An upright plate, about 20 kg with its electrical devices, is bolted down at its foot, and its top must be tied to a steel column beside it. The column's face is 200 mm wide and has two M6 threads, 70 and 30 mm forward of its centreline. The plate's rear flange stands square to that face, 200 mm forward of the centreline, with an M6 nut 42 mm out from the face and level with the threads. When the machine is moved, a jolt of 1 g brings half the weight, 100 N, to this tie in any direction. The top should give less than 1 mm. We make 100 machines a year, and the tie stays inside a dry cabinet.

An angle does it: one strip lies on the column, and its bent leg meets the flange. Both are 60 mm high, from 5 mm S235, laser cut and bent once.

The worst push is away from the column, where the strip acts as a cantilever from the nearer screw, 130 mm from the leg. At that screw's hole the stress is 100 × 130 / 221 = 59 MPa. The strip gives 100 × 130³ / (3 × 210,000 × 625) = 0.6 mm. In 3 mm sheet it would give 2.6 mm, too much.

The leg is 58 mm long, so the screw, 42 mm out, has 16 mm of metal beyond it. All three holes are 7 mm for M6 screws. They take up the small errors between a welded column and a bent plate. The strip's free corners are rounded to 8 mm. Zinc plating is enough inside the cabinet.

The part in FreeCAD (millimetres):

```python
"""Plate stay. Lies on the column's face at z = 0; x runs to the rear from the column's centreline, so that forward is negative, and y runs up. The leg meets the upright plate's rear flange."""

import math

import FreeCAD as App
import Part
from FreeCAD import Vector

COLUMN_W = 200
STAY_H = 60
STAY_T = 5
STAY_LEG = 58
STAY_SCREWS = (-70, -30)
STAY_SCREW_X = 142
PLATE_AT = (118, -430)
PLATE_W = 460


def flange_section(origin, out, up, t, leg, radius=None):
    """A bend at a sheet's edge, of radius t unless one is given, and the leg that follows it."""
    inner = radius or t
    outer = inner + t
    s = math.sqrt(0.5)

    def at(a, b):
        return Vector(*origin) + Vector(*out) * a + Vector(*up) * b

    return Part.Face(Part.Wire([
        Part.Arc(at(0, 0), at(outer * s, outer - outer * s), at(outer, outer)).toShape(),
        Part.LineSegment(at(outer, outer), at(outer, leg)).toShape(),
        Part.LineSegment(at(outer, leg), at(inner, leg)).toShape(),
        Part.LineSegment(at(inner, leg), at(inner, outer)).toShape(),
        Part.Arc(at(inner, outer), at(inner * s, outer - inner * s), at(0, t)).toShape(),
        Part.LineSegment(at(0, t), at(0, 0)).toShape(),
    ]))


def holes(places, d, depth, way=(0, 0, -1)):
    """Holes from these places on the surface, drilled along way."""
    return [Part.makeCylinder(d / 2, depth, Vector(*p), Vector(*way)) for p in places]


FLOOR_HOLE = 7
STAY_FRONT = PLATE_AT[1] + PLATE_W / 2

t, start, end = STAY_T, STAY_FRONT + 2 * STAY_T, STAY_SCREWS[1] + 15

stay = Part.makeBox(end - start, STAY_H, t, Vector(start, -STAY_H / 2, 0))
corners = [
    e for e in stay.Edges
    if abs(e.CenterOfMass.x - end) < 0.01 and abs(abs(e.CenterOfMass.y) - STAY_H / 2) < 0.01
]
stay = stay.makeFillet(8, corners)

flange = flange_section((start, -STAY_H / 2, 0), (-1, 0, 0), (0, 0, 1), t, STAY_LEG)
stay = stay.fuse(flange.extrude(Vector(0, STAY_H, 0))).removeSplitter()

stay = stay.cut(
    holes([(x, 0, t) for x in STAY_SCREWS], FLOOR_HOLE, t)
    + holes([(STAY_FRONT, 0, STAY_SCREW_X - COLUMN_W / 2)], FLOOR_HOLE, t, (1, 0, 0))
)

result = stay
Part.show(result)
```
